On this servomotor's shaft, customers draw pulleys and couplings home with a screw, and they need a firm shoulder level with the mounting face. The same piece must give the shaft seal something to run on.

From the mounting face, rearward:
- The shaft is 19 mm in front. Its bearing journal starts at 1 and measures 20.002 to 20.011 mm.
- The bearing's inner ring begins at 10, and has the shaft's own collar behind it.
- A double-lipped seal for a 25 mm track lies from 1 to 8, and is pushed on from the front.

Speed is 3,800 rpm, and the seal may run in dirty water or gear oil for 15,000 h at about 117 °C. Hubs come and go, so the front face must not bruise. One per motor, 3,000 a year.

The lips rub at π × 25 mm × 63 rev/s = 5 m/s with grit in the water, which would cut a groove in soft steel. So the collar is 100Cr6, turned from bar, hardened to 60 HRC and ground all round. The hardness also keeps the front face flat under the hubs.

It fills the space from 0 to 10, so a hub's pull goes straight into the bearing's inner ring and on to the shaft's collar behind. The press fit doesn't have to carry it. The bore is 19.98 mm, which gives 0.022 to 0.031 mm of grip on the journal.

Outside it is 25 mm, ground by plunging so that no spiral marks pump oil past the lip. At the front a slope 0.5 high and 1 long spreads the seal's lips as they go on. That leaves a flat shoulder from 20.6 to 24 mm across for the hub.

The model, in FreeCAD:

```python
"""Seal collar. Its front face is the shaft's shoulder. The seal goes on over the long lead-in, and runs on a plunge-ground track."""

import FreeCAD as App
import Part
from FreeCAD import Vector

LEAD_IN = 0.5
FRONT_BEARING_Z = 10
SEAL = (25, 35, 7)
SEAL_COLLAR_BORE = 19.98
SEAL_COLLAR_EDGE = 0.3


def section(points):
    """A half section to revolve about z, through (r, z)."""
    corners = [Vector(r, 0, z) for r, z in points]
    return Part.Face(Part.makePolygon(corners + corners[:1]))


bore, track, edge, end = SEAL_COLLAR_BORE / 2, SEAL[0] / 2, SEAL_COLLAR_EDGE, FRONT_BEARING_Z
collar = section([(bore + edge, 0), (track - LEAD_IN, 0), (track, 2 * LEAD_IN), (track, end - edge), (track - edge, end),
                  (bore + LEAD_IN, end), (bore, end - LEAD_IN), (bore, edge)]).revolve(Vector(0, 0, 0), Vector(0, 0, 1), 360)

result = collar
Part.show(result)
```
